A rodless air slide carries packs sideways out of a machine, and this part backs it and hangs it on the arm. Distances run from the inner end. The slide's two end plates, 25 mm wide and 75 high, are centred at 12.5 and 587.5 mm; each has two M6 threads, 12 mm above and below the middle, which open toward this part. Behind it lies a 50 mm square tube, through which two M8 screws come forward at 44 and 209 mm, 6 mm above the middle. The back must stay flush, as the tube lies against it. Position switches are screwed on from below at 62 and 512 mm, with M3. The moving load of 4 kg travels out to 512 mm. 200 a year.

Flat bar of 6061, 75 x 15 mm and 600 long, covers the slide's end plates exactly and needs only sawing, drilling and tapping. Aluminium keeps the overhanging arm light.

Strength is no issue: 4 kg at 303 mm beyond the outer M8 screw is 12 N m, under 1 MPa in a bar standing on edge. The fastenings set the thickness. The M6 screws into the slide enter from behind, and their countersunk heads take almost 4 mm if they are to lie flush under the tube. The two M8 threads run through the full 15 mm, nearly two diameters, which is what aluminium wants. The lower edge is also wide enough for the M3 threads of the switches, in mid-thickness.

CAD program (build123d, mm):

```python
"""Beam. The flat bar behind the rodless slide; y = 0 is its front and z = 0 its middle. The inner end lies at x = -31, and the bar runs from there toward -x."""

from build123d import *

UP = (0, 0, 1)
FRONT = (0, -1, 0)
BACK = (0, 1, 0)
SIDES = (-1, 1)
PITCH = {3: 0.5, 4: 0.7, 5: 0.8, 6: 1, 8: 1.25, 10: 1.5, 12: 1.75}  # ISO metric coarse
CLEAR = {3: 3.4, 4: 4.5, 5: 5.5, 6: 6.6, 8: 9, 10: 11, 12: 13.5}  # ISO 273, medium
SUNK = 2.24  # ISO 10642: head across, in thread diameters
BACKBONE_Z = 1228
BEAM_BOLTS = (-75, -240)
BEAM_US, BEAM_Z, BEAM_H, BEAM_T = (-631, -31), 1222, 75, 15
END_T = 25
TRAVERSE = 450
END_US = (BEAM_US[0] + END_T / 2, BEAM_US[1] - END_T / 2)
END_SCREW_DZ = 12
CARRIAGE_U = -93
TRAVERSE_REED_US = (CARRIAGE_U - TRAVERSE, CARRIAGE_U)  # under the beam, beside the slider's magnet at each end


def block(xs, ys, zs, mode=Mode.ADD):
    """A box between two values on each axis."""
    with Locations(tuple(sum(span) / 2 for span in (xs, ys, zs))):
        Box(*(abs(b - a) for a, b in (xs, ys, zs)), mode=mode)


def about(size, middle=0):
    return middle - size / 2, middle + size / 2


def pins(points, way, d, length, mode=Mode.ADD):
    """Cylinders that start at the points and run along the way."""
    with Locations(*(Plane(p, z_dir=way) for p in points)):
        Cylinder(d / 2, length, align=(Align.CENTER, Align.CENTER, Align.MIN), mode=mode)


def holes(points, way, d, depth):
    pins(points, way, d, depth, Mode.SUBTRACT)


def drilled(points, way, d, depth):
    """Blind holes that end in a 118 degree point."""
    holes(points, way, d, depth)
    with Locations(*(Plane(p, z_dir=way).offset(depth) for p in points)):
        Cone(d / 2, 0, 0.3 * d, align=(Align.CENTER, Align.CENTER, Align.MIN), mode=Mode.SUBTRACT)


def tapped(points, way, m, depth):
    """Blind threads, drilled three pitches deeper."""
    holes(points, way, m, depth)
    drilled(points, way, round(m - PITCH[m], 1), depth + 3 * PITCH[m])


def countersunk(points, way, m, depth):
    holes(points, way, CLEAR[m], depth)
    with Locations(*(Plane(p, z_dir=way) for p in points)):
        Cone(SUNK * m / 2, 0, SUNK * m / 2, align=(Align.CENTER, Align.CENTER, Align.MIN), mode=Mode.SUBTRACT)


with BuildPart() as beam:
    block(BEAM_US, (0, BEAM_T), about(BEAM_H))
    holes([(u, 0, BACKBONE_Z - BEAM_Z) for u in BEAM_BOLTS], BACK, 8, BEAM_T)
    countersunk([(u, BEAM_T, s * END_SCREW_DZ) for u in END_US for s in SIDES], FRONT, 6, BEAM_T)
    tapped([(u, BEAM_T / 2, -BEAM_H / 2) for u in TRAVERSE_REED_US], UP, 3, 7)

result = beam.part
```
